- Holds a row of four loose rollers under the nose of a pool cleaner; they spin and rise over debris around it.
- Side walls: inner faces 211 mm apart, outer faces 217 mm apart.
- Each wall has a window of 20.4 x 8.4 mm with rounded corners; the two are in line.
- Wheels turn 5.5 mm outside the walls, and tyre lugs 4.5 mm outside. Nothing may reach them.
- Rollers: 46 mm bore, 51.6 mm long. They need some 15 mm of free lift.
- Worst load: the full machine picked up by its rollers, 40 N at mid span.
- Fitted from one side, in one push, after the rollers are in place.
- Chlorinated water, sand. 20,000 a year.

One push from one side suggests a bar with a head at one end and a snap at the other, without screws to rust or get lost.

The section is an I, 20 x 8 mm: two flanges of 4 mm joined by a 2.5 mm web. It fills the windows, so it cannot turn, and it moulds without thick spots. With 40 N in the middle of 211 mm, across its weak direction, it sees 2,110 × 4 / 278 = 30 MPa. Acetal stands that for a short lift.

The web stops 24 mm short of the snap end. There the flanges are two free springs, each with a barb that stands 0.7 mm over the window's edge. Bending in by 0.8 mm strains them 3 × 4 × 0.8 / (2 × 24²) = 0.8%, which acetal recovers from.

The head is 2 mm thick and the barbed tips reach 3.5 mm beyond the wall, so both stay clear of the lugs. The bar is injection moulded, parted through its web.

The part in CadQuery (millimetres):

```python
"""Roller bar. An I bar with a head at one end; at the other its flanges spring past the side wall."""

import cadquery as cq

WALL = 2.5
HALF_WIDTH = 108.5
BAR_WIDTH = 20
BAR_HEIGHT = 8
BAR_FLANGE = 4
BAR_ROUND = 1.9
BAR_BARB, BAR_TIP, BAR_SPRING, BAR_HEAD = 0.7, 3.3, 24, 2

edge, end = BAR_WIDTH / 2, HALF_WIDTH + 0.2

flanges = (
    cq.Workplane("YZ", origin=(-end, 0, 0))
    .pushPoints([(side * (edge - BAR_FLANGE / 2), 0) for side in (-1, 1)])
    .rect(BAR_FLANGE, BAR_HEIGHT)
    .extrude(2 * end + BAR_TIP)
    .edges("|X")
    .fillet(BAR_ROUND)
)

barb = (
    cq.Workplane("XY")
    .polyline([
        (end, edge - 1),
        (end, edge + 0.2 + BAR_BARB),
        (end + 0.6, edge + 0.2 + BAR_BARB),
        (end + BAR_TIP, edge - 1),
    ])
    .close()
    .extrude(1.4, both=True)
)

web = cq.Workplane("XY", origin=(-end, 0, 0)).box(
    2 * end - BAR_SPRING, BAR_WIDTH - 4, WALL, centered=(False, True, True)
)

head = (
    cq.Workplane("XY", origin=(-end - BAR_HEAD, 0, 0))
    .box(BAR_HEAD, BAR_WIDTH + 3, BAR_HEIGHT, centered=(False, True, True))
    .edges("|X")
    .fillet(3)
)

result = flanges.union(barb).union(barb.mirror("XZ")).union(web).union(head)
```
